Two bundles of motor cables cross the robot's turntable and must be held about 30 mm above the iron. Design a small post for this, to which a bundle is strapped with an ordinary cable tie up to 5 mm wide. The seat is a flat, 24 mm across, with an M8 thread 16 deep at its centre. The thicker bundle measures 23 mm, lies across the post's tip, and may be pulled sideways with 100 N as the cables move or someone leans on them. The post stands in the open, in dust and splashes. We need 800 a year.

A plain turned pin does this: 12 mm in diameter and 30 high, so the bundle rests on its tip. A 6 mm cross hole, 7 below the tip, takes the tie and leaves 3 mm of metal on each side. The tip is chamfered so that it doesn't cut the jackets.

Below the seat an M8 stud, 12 long, screws into the casting. A 6 mm undercut behind the thread lets the shoulder close on the flat. That neck is the weakest place. With 100 N at the bundle's centre, 41.5 above the seat and so 44 above the neck's lower end, it would see 4,400 / 21.2 = 208 MPa even if the shoulder gave no support. C45 bears that.

Turned from bar, cross-drilled and zinc plated against rust.

The model, in CadQuery:

```python
"""Tie post."""

import cadquery as cq

POST_LENGTH = 30
TIE_HOLE = 7

length = POST_LENGTH

part = (
    cq.Workplane("XZ")
    .polyline([(0, -12), (3, -12), (4, -11), (4, -2.5), (3, -2.5), (3, 0), (6, 0), (6, length - 1), (5, length), (0, length)])
    .close()
    .revolve(360, (0, 0), (0, 1))
)
tie_hole = cq.Workplane("YZ", origin=(0, 0, length - TIE_HOLE)).circle(3).extrude(10, both=True)

result = part.cut(tie_hole)
```
